Behind the coil of a solenoid there is a gap of 4 mm, between the bobbin's rear cheek and a steel flange. Liquid potting resin is poured round the outside of the coil and must not creep inward through this gap to the moving armature.

Fill the gap with a part that also takes up length tolerances and holds the coil forward. It goes round a 58 mm steel hub. The bobbin's bore there is 59.2 mm and its cheek 87.5 mm across; the housing's bore is 88 mm. The resin needs part of that width to reach the housing.

It sees the warm cure and then about 130 °C for life, without movement. Quantity: 600 a year.

The part is a soft seal under constant squeeze at 130 °C, so it is silicone, die cut from sheet as a plain ring.

At 5 mm thick it is squeezed by 1 mm in the 4 mm gap, or 20 %. That closes the path for the resin, pushes the coil forward and absorbs the length tolerances of the parts around it.

The 59 mm bore slips over the 58 mm hub with 0.5 mm all round. The outside is 68 mm, which gives a sealing band 4.4 mm wide on the cheek. Beyond it, resin can fill the rest of the gap out to the housing and carry heat away.

The model, in OpenSCAD:

```openscad
// Coil pad.

$fn = 192;

PAD_D = 68;
PAD_BORE = 59;
PAD_T = 5;
outside = PAD_D;
bore = PAD_BORE;
thickness = PAD_T;

module ring() {
    linear_extrude(height = thickness)
        difference() {
            circle(d = outside);
            circle(d = bore);
        }
}

ring();
```
